- Carries both brush terminals at the rear of a small motor and insulates them from its steel housing. Datum: inner face of the steel rear cover; minus is into the motor.
- Housing: a ledge at −1 mm. Above it the inside is 9.65 mm in radius with flats at ±7.15 mm; below it 9.4 and ±6.9 mm.
- Rear cover: 0.5 mm thick. 2.8 mm holes at 10 and 190° for the terminals, and four 2 mm holes at −17, 37, 163 and 217°, all 7.6 mm from the axis.
- Terminals: brass strip 0.3 × 1.6 mm through the larger holes, held by a 0.1 mm barb on each edge that bites into this part's slot; inside, a foot 2.6 mm wide and 4.2 mm long carries a brush spring.
- Brush force 0.27 N. Wires are soldered on outside.
- Magnets end at −9 mm and must not slide back.
- In the middle a 4.03 mm bearing reaches in to −0.5 mm.
- 20,000 per year.

This part insulates, locates and holds at once, so I mould it. Glass-filled, flame-retardant nylon is stiff enough for a 1 mm floor beside sparking brushes. Soldering must be quick, and that is to be tested.

The floor sits on the housing's ledge. One flat fits with 0.05 mm of play and keys the part. The other stands 0.65 mm back and carries the gate, so its stub can't foul the steel.

Two skirts run down the round sides to 0.3 mm from the magnets and keep them in place. Four 1.9 mm studs fit the cover's smaller holes. The terminals pass through 2.7 mm collars, which stand 0.3 mm above the cover and keep brass off steel.

The brush spring twists each terminal's foot. A rib behind it, 3 mm deep, takes that inside, away from the soldered end. A 5.6 mm hole clears the bearing.

The part in FreeCAD (millimetres):

```python
"""Brush holder. Its z = 0 lies against the rear cover; the two skirts keep the magnets from sliding back."""

import FreeCAD as App
import Part
from FreeCAD import Vector
from math import asin, cos, degrees, hypot, radians, sin, sqrt, tan

CAN_D = 20.4
CAN_FLATS = 15.4
CAN_T = 0.8
CAN_CORNER = 1.8
LID_T = 0.5
LID_Z = 31.2
LID_PLAY = 0.05
LID_LEDGE = 0.25  # coined in the can's rim; the brush holder sits on it, and the rear cover on the holder
BRUSH_ADVANCE = 10
STUD_R = 7.6
STUD_ANGLE = 27
STUD_D = 1.9
TERMINAL_COLLAR_D = 2.7
HOLDER_T, HOLDER_HOLE, SKIRT_R, SKIRT_X, SKIRT_PLAY, SKIRT_GAP = 1, 5.6, 8.35, 6.2, 0.1, 0.3
GATE_RELIEF = 0.6  # one flat of the holder stands back from the can, for the gate's stub; the other keys it
TERMINAL_T = 0.3
TERMINAL_W = 1.6
TERMINAL_FOOT_W = 2.6
BACKING_L = 3  # a rib behind the foot takes the leaf's twist, away from the soldering heat
MAGNET_Z = 3.7
MAGNET_L = 18.5


def polar(r, angle):
    return r * cos(radians(angle)), r * sin(radians(angle))


def line(a, b):
    return Part.LineSegment(a, b).toShape()


def arc(a, b, c):
    return Part.Arc(a, b, c).toShape()


STUDS = [polar(STUD_R, BRUSH_ADVANCE + side + way * STUD_ANGLE) for side in (0, 180) for way in (1, -1)]
TERMINALS = [polar(STUD_R, BRUSH_ADVANCE + side) for side in (0, 180)]


def holder_section(inset, z=0):
    """The can's section, with the gate's flat set back on +Y."""
    r = CAN_D / 2 - inset
    flat = CAN_FLATS / 2 - inset
    top = flat - GATE_RELIEF
    corner = CAN_CORNER - inset
    # Centre of the rounded corner, and the angle at which it meets the round side
    cy = flat - corner
    cx = sqrt((r - corner) ** 2 - cy ** 2)
    angle = degrees(asin(cy / (r - corner)))
    tx, ty = polar(r, -angle)
    mx, my = polar(corner, -(angle + 90) / 2)
    x = sqrt(r ** 2 - top ** 2)
    return Part.Wire([
        line(Vector(-x, top, z), Vector(x, top, z)),
        arc(Vector(x, top, z), Vector(r, 0, z), Vector(tx, ty, z)),
        arc(Vector(tx, ty, z), Vector(cx + mx, my - cy, z), Vector(cx, -flat, z)),
        line(Vector(cx, -flat, z), Vector(-cx, -flat, z)),
        arc(Vector(-cx, -flat, z), Vector(-cx - mx, my - cy, z), Vector(-tx, ty, z)),
        arc(Vector(-tx, ty, z), Vector(-r, 0, z), Vector(-x, top, z)),
    ])


def skirt_opening(grow, z):
    """The round space between the skirts, open towards both flats."""
    r = SKIRT_R + grow
    x = SKIRT_X + grow
    y = CAN_D / 2 + grow
    c = sqrt(r ** 2 - x ** 2)
    return Part.Wire([
        arc(Vector(x, -c, z), Vector(r, 0, z), Vector(x, c, z)),
        line(Vector(x, c, z), Vector(x, y, z)),
        line(Vector(x, y, z), Vector(-x, y, z)),
        line(Vector(-x, y, z), Vector(-x, c, z)),
        arc(Vector(-x, c, z), Vector(-r, 0, z), Vector(-x, -c, z)),
        line(Vector(-x, -c, z), Vector(-x, -y, z)),
        line(Vector(-x, -y, z), Vector(x, -y, z)),
        line(Vector(x, -y, z), Vector(x, -c, z)),
    ])


def terminal_box(length, width, height, x, z):
    """A box at each terminal, from x outwards and from z up."""
    box = Part.makeBox(length, width, height, Vector(x, -width / 2, z))
    return [box.rotated(Vector(0, 0, 0), Vector(0, 0, 1), BRUSH_ADVANCE + side) for side in (0, 180)]


deep = LID_Z - MAGNET_Z - MAGNET_L - SKIRT_GAP
draft = deep * tan(radians(0.5))
skirt_inset = CAN_T + SKIRT_PLAY
holder = Part.makeLoft([holder_section(skirt_inset), holder_section(skirt_inset + draft, -deep)], True, True)
holder = holder.cut(Part.makeLoft([skirt_opening(0, -HOLDER_T), skirt_opening(draft, -HOLDER_T - deep)], True, True))

# The floor, which sits on the can's ledge
floor = Part.Face(holder_section(CAN_T - LID_LEDGE + LID_PLAY)).extrude(Vector(0, 0, -HOLDER_T))
holder = holder.fuse(floor).removeSplitter()
# The round inner feet of the skirts
feet = [
    e for e in holder.Edges
    if all(abs(v.Z + HOLDER_T) < 0.01 and abs(hypot(v.X, v.Y) - SKIRT_R) < 0.01 for v in e.Vertexes)
]
holder = holder.makeFillet(0.25, feet)
holder = holder.cut(Part.makeCylinder(HOLDER_HOLE / 2, 3 * HOLDER_T, Vector(0, 0, -1.5 * HOLDER_T)))

# Ribs behind the terminals' feet
added = terminal_box(1, TERMINAL_FOOT_W, BACKING_L, STUD_R + TERMINAL_T / 2, -HOLDER_T - BACKING_L)
# Studs and terminal collars, which show through the rear cover
added += [Part.makeCylinder(STUD_D / 2, LID_T, Vector(x, y, 0)) for x, y in STUDS]
added += [Part.makeCylinder(TERMINAL_COLLAR_D / 2, LID_T + 0.3, Vector(x, y, 0)) for x, y in TERMINALS]
holder = holder.multiFuse(added).removeSplitter()
for slot in terminal_box(TERMINAL_T, TERMINAL_W, 2 * HOLDER_T, STUD_R - TERMINAL_T / 2, -HOLDER_T):
    holder = holder.cut(slot)

result = holder.removeSplitter()
Part.show(result)
```
